Between a servo motor's rear housing and its encoder sits one ring-shaped piece that preloads the bearing and carries the read head's mount. z runs rearward from its front joint face; x right, y up, seen from behind; "x4" means every quarter turn.

Requirements:
- Housing in front: register 76 H7 with an O-ring at its mouth, M3 threads at (19, 40) x4, 3 mm dowel at (26, 35).
- Wave spring, 40 across, pushes on it at z -2 with 150 N.
- Lip seal 12 x 20 x 5 round the 12 mm shaft.
- Encoder carrier: bore 20 H7, seated at z 11.2, three M3 screws on a 53 circle at 90°, 210° and 330°.
- Cover at z 10: spigot 75.94 x 3.5, O-ring 76 x 1.5. Its M3 screws pass at (25, 40) x4 into the housing.
- The cover must come off without moving carrier or spring.
- IP67 outside; 12,000 a year.

The cover must come off alone, so this piece needs its own hold on the housing. Four M3 screws sit in counterbores 6 mm across and 3.5 mm deep. Their 3 mm heads lie below the joint face, under the cover's lugs. The spring puts only 150 / 4 = 38 N on each. A 3.05 mm hole takes the dowel and fixes the angle.

It is die-cast in A380 and turned on both sides. The front spigot is 75.94 mm, and the rear has a 76 mm register with a rebate for the cover's O-ring.

The floor is 4 mm thick, from the spring's face at z -2 to z 2, and the space behind is cored out. A central hub of about 26 mm holds the seal in a 20 mm bore. It ends in a 19.97 mm pilot, 2 mm high, that centres the carrier. Three bosses take the carrier's screws.

CAD program (CadQuery, mm):

```python
"""Encoder base. It takes the wave spring's push, and so has four screws and a dowel of its own: the cover comes off alone."""

import math
import cadquery as cq

BRACKET_BACK = 153
BASE_BACK = 163
FACE_STOCK, BORE_STOCK = 0.8, 0.4
LEAD_IN = 0.4
SPIGOT_PLAY, PILOT_PLAY = 0.06, 0.03  # joints of encoder base and cover; joint of base and encoder carrier
PITCH = {3: 0.5, 4: 0.7, 5: 0.8, 8: 1.25}
CLEAR = {3: 3.4, 4: 4.5, 5: 5.5}
DRILL_POINT = 140
ROUND_D = 84
LUG_FROM, LUG_TO, LUG_OUT, LUG_BLEND, LUG_SCREW_AT = 13, 29, 44, 1.5, (25, 40)
LUG_CORNER = 2
BASE_SCREW_AT, BASE_COUNTERBORE, BASE_DOWEL_AT = (19, 40), (6, 3.5), (26, 35)  # under the cover's lugs
REAR_REGISTER = 76
SPIGOT_H = 3.5
BASE_RING = REAR_REGISTER
REBATE_W = 2
REBATE_DEEP = 1.15
DOWEL = (3, 8)
DOWEL_PLAY = 0.05
SEAL_LAND = 12
BASE_SPIGOT, BASE_STEP, BASE_FLOOR, BASE_RIM_BORE, BASE_HUB_D, BASE_BORE = 2, 1.2, 2, 71, 26, 14
LIP_SEAL = (SEAL_LAND, 20, 5)
CARRIER_PILOT = 20
CARRIER_CIRCLE = 53
POST_ANGLE = 30


def polar(radius, angle):
    return radius * math.cos(math.radians(angle)), radius * math.sin(math.radians(angle))


def circle_of(diameter, count, start=0):
    return [polar(diameter / 2, start + 360 * k / count) for k in range(count)]


def four_sides(point):
    x, y = point
    return [(x, y), (-y, x), (-x, -y), (y, -x)]


def lean(height, angle):
    return height * math.tan(math.radians(angle))


def drilled_depth(size, thread):
    """The tap drill goes three pitches past the thread."""
    return thread + 3 * PITCH[size]


def turned(*points):
    """A round piece, from the (radius, z) points of half its section."""
    return cq.Workplane("XZ").polyline(points).close().revolve(360, (0, 0), (0, 1))


def rebated_mouth(register, ring, face, way, deep=REBATE_DEEP):
    """The mouth of a register that runs that way from the face, with the rebate for an O-ring of that bore and a lead-in."""
    rebate, floor = ring / 2 + REBATE_W, face + way * deep
    return [(rebate, face - way), (rebate, floor), (register / 2 + 0.3, floor), (register / 2, floor + way * 0.3)]


def tapped_hole(size, thread):
    """A blind tapped hole that runs from the origin toward -Z."""
    core, deep = (size - PITCH[size]) / 2, drilled_depth(size, thread)
    return turned((0, 0), (size / 2, 0), (size / 2, -thread), (core, -thread), (core, -deep),
                  (0, -deep - lean(core, 90 - DRILL_POINT / 2)))


def cored_hole(*contour):
    """A tapered hole that is cast small. The screws' holes are drilled afterwards; the three at the dowel's other quarter turns stay as cast."""
    return inside_cut(contour)


def lugged_outline(z, grown):
    """The outline of the round section and its lugs at that height, grown all round by that much."""
    def around(centre, radius, angle):
        dx, dy = polar(radius, angle)
        return centre[0] + dx, centre[1] + dy

    r, corner, blend = ROUND_D / 2 + grown, LUG_CORNER + grown, LUG_BLEND - grown
    blend_at = ROUND_D / 2 + LUG_BLEND
    right = math.degrees(math.acos((LUG_TO + LUG_BLEND) / blend_at))
    left = math.degrees(math.acos((LUG_FROM - LUG_BLEND) / blend_at))
    right_blend, left_blend = polar(blend_at, right), polar(blend_at, left)
    right_corner = (LUG_TO - LUG_CORNER, LUG_OUT - LUG_CORNER)
    left_corner = (LUG_FROM + LUG_CORNER, LUG_OUT - LUG_CORNER)
    # one lug and the round as far as the next lug: one point for a line, two for an arc
    quarter = [
        [around(right_blend, blend, 180 + right / 2), around(right_blend, blend, 180)],
        [around(right_corner, corner, 0)],
        [around(right_corner, corner, 45), around(right_corner, corner, 90)],
        [around(left_corner, corner, 90)],
        [around(left_corner, corner, 135), around(left_corner, corner, 180)],
        [around(left_blend, blend, 0)],
        [around(left_blend, blend, 270 + left / 2), polar(r, left)],
        [polar(r, (left + right + 90) / 2), polar(r, right + 90)],
    ]
    outline = cq.Workplane("XY", origin=(0, 0, z)).moveTo(*polar(r, right))
    for k in range(4):
        for piece in quarter:
            points = [four_sides(p)[k] for p in piece]
            outline = outline.threePointArc(*points) if len(points) == 2 else outline.lineTo(*points[0])
    return outline.close().val()


def lugged_body(start, end, angle, true_at):
    """The round rear section, with its four screw lugs blended into it; it has its sizes at z = true_at."""
    outlines = [lugged_outline(z, lean(true_at - z, angle)) for z in (start, end)]
    return cq.Workplane(obj=cq.Solid.makeLoft(outlines, True))


LUG_HOLES, BASE_HOLES = four_sides(LUG_SCREW_AT), four_sides(BASE_SCREW_AT)


def spigot_contour(register, face, end, reach, play=SPIGOT_PLAY):
    """A spigot for that register, with its lead-in, and the face round it."""
    r, way = (register - play) / 2, math.copysign(1, end - face)
    return [(r - LEAD_IN - 0.5, end + way * 0.5), (r, end - way * LEAD_IN), (r, face), (reach, face)]


def outside_cut(contour, beyond):
    """What is turned away outside a contour, as far as z = beyond."""
    return turned(*contour, (contour[-1][0], beyond), (contour[0][0], beyond))


def inside_cut(contour):
    return turned(*contour, (0, contour[-1][1]), (0, contour[0][1]))


REGISTER_DEEP = SPIGOT_H + 0.4


def rear_register(face):
    return [*rebated_mouth(REAR_REGISTER, BASE_RING, face, -1), (REAR_REGISTER / 2, face - REGISTER_DEEP), (REAR_REGISTER / 2 - 0.8, face - REGISTER_DEEP)]


def register_cut(face):
    contour = rear_register(face)
    return turned(*contour, (contour[-1][0], contour[0][1]))


BASE_LENGTH = BASE_BACK - BRACKET_BACK
BASE_SEAT = BASE_LENGTH + BASE_STEP
BASE_CORED = LUG_HOLES + BASE_HOLES + four_sides(BASE_DOWEL_AT)[1:]
CARRIER_HOLES, CARRIER_TAP = circle_of(CARRIER_CIRCLE, 3, POST_ANGLE + 60), 6.5


def base_casting():
    spigot, pilot, seal, bore = REAR_REGISTER / 2 + BORE_STOCK, CARRIER_PILOT / 2 + BORE_STOCK, LIP_SEAL[1] / 2 - BORE_STOCK, BASE_BORE / 2 - BORE_STOCK
    front, seat, end, floor = -BASE_SPIGOT - BORE_STOCK, BASE_SEAT + BORE_STOCK, BASE_SEAT + 2 + BORE_STOCK, LIP_SEAL[2] - BASE_SPIGOT
    hub, rim, register = BASE_HUB_D / 2, BASE_RIM_BORE / 2 - BORE_STOCK, REAR_REGISTER / 2 - BORE_STOCK
    casting = lugged_body(-FACE_STOCK, BASE_LENGTH + BORE_STOCK, 1, BASE_LENGTH / 2)
    casting = casting.union(turned((0, front), (rim - 0.1, front), (rim, -SPIGOT_H), (spigot, -SPIGOT_H), (spigot + 0.2, 0), (hub + 1, 0), (hub + 1, seat),
                                   (pilot + 0.1, seat), (pilot, end), (0, end)))
    # recess, bosses for the carrier and the seat of the lip seal
    recess = turned((hub - 0.4, end), (hub + 0.2, BASE_FLOOR), (register - 0.4, BASE_FLOOR), (register + 0.2, end))
    casting = casting.cut(recess.faces("<Z").edges().fillet(1.5))
    bosses = (
        cq.Workplane("XY", origin=(0, 0, BASE_FLOOR - 1))
        .pushPoints(CARRIER_HOLES)
        .circle(3.6)
        .extrude(seat - BASE_FLOOR + 1, taper=2)
    )
    ribs = (
        cq.Workplane("XY", origin=(0, 0, BASE_FLOOR - 1))
        .polarArray(CARRIER_CIRCLE / 2, POST_ANGLE + 60, 360, 3)
        .rect(12, 3.2, centered=(False, True))
        .extrude(4, taper=2)
    )
    casting = casting.union(bosses).union(ribs)
    cored = cored_hole((1.55, -FACE_STOCK), (1.3, BASE_LENGTH / 2), (1.55, BASE_LENGTH + BORE_STOCK)).val()
    casting = casting.cut(cq.Workplane("XY").pushPoints(BASE_CORED).eachpoint(lambda loc: cored.moved(loc)))
    seal_seat = turned((0, front), (seal, front), (seal - 0.3, floor), (bore, floor), (bore - 0.5, end), (0, end))
    return casting.cut(seal_seat.edges("%CIRCLE").edges(cq.selectors.RadiusNthSelector(2)).fillet(0.8))


REAR_SPIGOT = spigot_contour(REAR_REGISTER, 0, -SPIGOT_H, 54)
BASE_REAR = [(4.5, BASE_SEAT + 2), ((CARRIER_PILOT - PILOT_PLAY) / 2 - LEAD_IN, BASE_SEAT + 2),
             *spigot_contour(CARRIER_PILOT, BASE_SEAT, BASE_SEAT + 2, CARRIER_CIRCLE / 2 + 5, PILOT_PLAY)[1:], (CARRIER_CIRCLE / 2 + 7, BASE_LENGTH), (54, BASE_LENGTH)]
BASE_SEAL_SEAT = [(BASE_RIM_BORE / 2, -SPIGOT_H - 1), (BASE_RIM_BORE / 2, -BASE_SPIGOT), (LIP_SEAL[1] / 2 + LEAD_IN, -BASE_SPIGOT), (LIP_SEAL[1] / 2, LEAD_IN - BASE_SPIGOT),
                  (LIP_SEAL[1] / 2, LIP_SEAL[2] + 0.5 - BASE_SPIGOT), (BASE_BORE / 2, LIP_SEAL[2] + 0.5 - BASE_SPIGOT), (BASE_BORE / 2, BASE_SEAT + 3)]

base = (
    base_casting()
    .cut(outside_cut(REAR_SPIGOT, -10))
    .cut(outside_cut(BASE_REAR, 20))
    .cut(inside_cut(BASE_SEAL_SEAT))
    .cut(register_cut(BASE_LENGTH))
)

screw_holes = cq.Workplane("XY").pushPoints(LUG_HOLES + BASE_HOLES).circle(CLEAR[3] / 2).extrude(15, both=True)
counterbores = (
    cq.Workplane("XY", origin=(0, 0, BASE_LENGTH))
    .pushPoints(BASE_HOLES)
    .circle(BASE_COUNTERBORE[0] / 2)
    .extrude(BASE_COUNTERBORE[1], both=True)
)
dowel_hole = cq.Workplane("XY").pushPoints([BASE_DOWEL_AT]).circle((DOWEL[0] + DOWEL_PLAY) / 2).extrude(15, both=True)
carrier_tap = tapped_hole(3, CARRIER_TAP).val()
carrier_taps = (
    cq.Workplane("XY", origin=(0, 0, BASE_SEAT))
    .pushPoints(CARRIER_HOLES)
    .eachpoint(lambda loc: carrier_tap.moved(loc))
)

result = base.cut(screw_holes).cut(counterbores).cut(dowel_hole).cut(carrier_taps)
```
